One of two long side members of a small wheeled sprayer's frame. Datum: the member's axis, midway between the axles; x outward, y aft, z up.

- Neighbours touch it at z ±20 (deck above, wheel brackets and bumpers below) and x ±20 (cross members inside, mast outside).
- Cross members 30 wide are welded to the inner wall at y ±162, z 0 to 20, and wheel brackets to the underside at x −16.4 to −10, from y ±140 to ±315.
- A nose plate is welded on at y −370; the tail may reach y 414, where the rear bumper under it begins to bend up.
- M6 threads above and below at y −355, −325, 350 and 380; M4 threads above at y 283, x ±8.
- M5 mast screws pass the outer wall at y 345 ±16.5, z ±11.5.
- Cables enter the inner wall through 12 mm grommets at y 153.5 and 170.5, z −10, and leave through a 22 mm grommet at y −205.
- Load: 320 N between axles 414 apart; each wheel bracket twists it with 135 N m.
- Water must run out at the nose.
- 1,000 a year, left and right.

The twist decides the section. In a closed 40 × 40 × 2 tube, 135 N m gives 135,000/(2 × 38² × 2) = 23 MPa of shear, and about 55 beside the 22 mm cable hole. An open channel of the same wall would go far past yield. Bending is small: 320 × 414/4 = 33 N m over 3,540 mm³ is 9 MPa.

I use S235 square tube, sawn to 768 mm and drilled. It ends at y 398, past the last bumper thread. A 2 mm wall holds only two turns of M6, so the holes are 9 and 6 mm for rivet nuts, countersunk 0.5 so that the heads lie flush under deck and bumper.

Every hole in the top wall but one is repeated in the bottom wall, and the cable holes are mirrored about mid-height. The right rail is then the left one turned over, but for that one hole, and there is still one part to stock. A 5 mm hole near the nose drains it.

The exception is the M4 hole at x −8. Repeated below, it would reach 1.5 mm under the rear wheel bracket and break the weld along the bracket's outer face for about 7 mm. So the stocked rail comes without it, and it is drilled in the upper wall only, when a rail is taken for the left or the right side and before it is welded. That costs a second set-up for one hole. The model below is the left rail with this hole drilled.

The part in CadQuery (millimetres):

```python
"""Rail."""

import cadquery as cq

SIDES = (1, -1)
CLEAR = {3: 3.4, 4: 4.5, 5: 5.5, 6: 6.6, 8: 9}
RAIL, RAIL_WALL, RAIL_R, RAIL_X, RAIL_Z = 40, 2, 3, 135, 268
NOSE_Y = -370
TAIL_Y = 398
RAIL_PORT_Y = -205
RAIL_PORT_D = 22
RAIL_DRAIN = (NOSE_Y + 6, 5)  # y, diameter
RIVET_NUTS, RIVET_NUT_SINK = {4: (6, 9), 6: (9, 12)}, 0.5  # hole, length as set; flush in the rails' walls
CROSS_Y = 162
LEAD_HOLE = 12
LEAD_Z = 258
LEAD_Y = (CROSS_Y - 8.5, CROSS_Y + 8.5)
DECK_SCREWS = [(RAIL_X - 8, 283), (RAIL_X + 8, 283)]
BUMPER_HOLES = (70, 100)
BUMPER_Y = {-1: -425, 1: 450}
BUMPER_BOLT_Y = [BUMPER_Y[end] - end * h for end in (-1, 1) for h in BUMPER_HOLES]
POST_Y = 345
SADDLE_BOLTS = (16.5, 11.5)


def grid(dx, dy, about=(0, 0)):
    return [(about[0] + sx * dx, about[1] + sy * dy) for sy in SIDES for sx in SIDES]


def rail_holes():
    """(point on the face, way in, diameter, countersunk) with x outward. The right rail is the left one turned over, but for the inner M4 hole, which is drilled last, on top; its spare holes drain it."""
    nuts = [(6, RAIL_X, y) for y in BUMPER_BOLT_Y] + [(4, x, y) for x, y in DECK_SCREWS]
    holes = [((x - RAIL_X, y, s * RAIL / 2), (0, 0, -s), RIVET_NUTS[d][0], True) for d, x, y in nuts for s in SIDES if s > 0 or x >= RAIL_X]  # under the inner M4 hole runs the wheel bracket's weld
    holes += [((RAIL / 2, y, z), (-1, 0, 0), CLEAR[5], False) for y, z in grid(*SADDLE_BOLTS, (POST_Y, 0))]
    holes += [((-RAIL / 2, y, s * (RAIL_Z - LEAD_Z)), (1, 0, 0), LEAD_HOLE, False) for y in LEAD_Y for s in SIDES]  # the cross member closes the upper pair
    holes += [((-RAIL / 4, RAIL_DRAIN[0], s * RAIL / 2), (0, 0, -s), RAIL_DRAIN[1], False) for s in SIDES]  # the deck closes the upper one
    return holes + [((-RAIL / 2, RAIL_PORT_Y, 0), (1, 0, 0), RAIL_PORT_D, False)]


def bar(size, radius):
    return (
        cq.Workplane("XZ", origin=(0, TAIL_Y, 0))
        .rect(size, size)
        .extrude(TAIL_Y - NOSE_Y)
        .edges("|Y")
        .fillet(radius)
    )


rail = bar(RAIL, RAIL_R).cut(bar(RAIL - 2 * RAIL_WALL, RAIL_R - RAIL_WALL))
for at, way, d, countersunk in rail_holes():
    face = rail.copyWorkplane(cq.Workplane(cq.Plane(at, normal=cq.Vector(way) * -1)))
    if countersunk:
        rail = face.cskHole(d, d + 2 * RIVET_NUT_SINK, 90, depth=RAIL_WALL)
    else:
        rail = face.hole(d, depth=RAIL_WALL)

result = rail
```
